- Job: stiffen the joint between a corner post and the 1.5 mm floor tray of a glazed case, from below. Needed at all four corners: 2,400 a year.
- Datum: the post's axis; +x and +y point out of the case. An M8 screw comes up here into the post, which is 40 mm square.
- The tray's rims start to bend up 17 mm outward.
- The space below is an opening of a plastic skin that ends 19 mm outward, with a corner radius of 18.
- A steel bar ends 43 mm inward.
- At one corner a prize chute passes: its edges lie 23 mm inward in x and 15 mm inward in y.
- At another corner two leads, in grommets for 10 mm holes, pass 3 mm outward and 12.5 mm inward, one each way round.
- Load: 29 N·m at the post's foot, about either axis.

The post's foot would fold the thin tray, so this plate spreads its moment to both rims. It is S235, 6 mm thick. On the slant from the notch through the nearer lead hole only 24 mm of width remains, yet even the full 29 N·m on that one section gives 29,000 / (24 x 36 / 6) = 201 MPa, below the steel's yield of 235 MPa. At the tray's 1.5 mm the same section would be sixteen times weaker.

Outward it ends at 17 mm, where the rims' bends begin, so the weld runs into them. Its 16 mm corner radius clears the skin's. Inward it reaches 41 mm, 2 mm short of the bar.

One blank serves every corner when turned over. It therefore carries both lead holes and the chute's notch everywhere; the notch, at 20 and 12 mm, clears the chute by 3 mm. The blank is laser cut flat, the 8.5 mm screw hole is drilled, and the plate is coated together with the tray.

CAD program (build123d, mm):

```python
"""Corner plate. Its outer corner is at +x +y; turned over, the one blank serves every corner."""

from build123d import *

UP = (0, 0, 1)
RIGHT = (1, 0, 0)
SHEET = 1.5
CLEAR_M8 = 8.5
LEAD_GROMMET_HOLE = 10
CASE = 466
POST = 40
POST_XY = (CASE - POST) / 2
CORNER_T, CORNER_REACH, CORNER_NOTCH, CORNER_R = 6, 41, (-20, -12), 16  # from the post's screw; the notch clears the chute
DUCT = (-POST_XY - 3, POST_XY - 12.5)
LAMP_DUCT = (-DUCT[1], -DUCT[0])


def at(point, z=UP, x=None):
    """A place whose z points the given way; on an upright face its y points up."""
    return Plane(point, x_dir=x or (RIGHT if abs(Vector(z).Z) > 0.99 else Vector(UP).cross(Vector(z))), z_dir=z).location


def rounded(*corners):
    """A closed outline through corners (x, y) or (x, y, radius)."""
    with BuildSketch() as outline:
        Polygon(*[c[:2] for c in corners], align=None)
        for x, y, radius in (c for c in corners if len(c) > 2):
            fillet(outline.vertices().sort_by_distance((x, y, 0))[0], radius)
    return outline.sketch


def holes(d, points, axis=UP, reach=6):
    """Cuts holes that reach so far to each side of the points."""
    with Locations(*[at((*p, 0)[:3], axis) for p in points]):
        Cylinder(d / 2, 2 * reach, mode=Mode.SUBTRACT)


edge, end = POST / 2 - 2 * SHEET, -CORNER_REACH
with BuildPart() as plate:
    outline = rounded((CORNER_NOTCH[0], end, 3), (edge, end, 3), (edge, edge, CORNER_R), (end, edge, 3), (end, CORNER_NOTCH[1], 3), (*CORNER_NOTCH, 6))
    extrude(outline, CORNER_T / 2, both=True)
    holes(CLEAR_M8, [(0, 0)])
    holes(LEAD_GROMMET_HOLE, [(-x - POST_XY, y - POST_XY) for x, y in (DUCT, LAMP_DUCT)])

result = plate.part
```
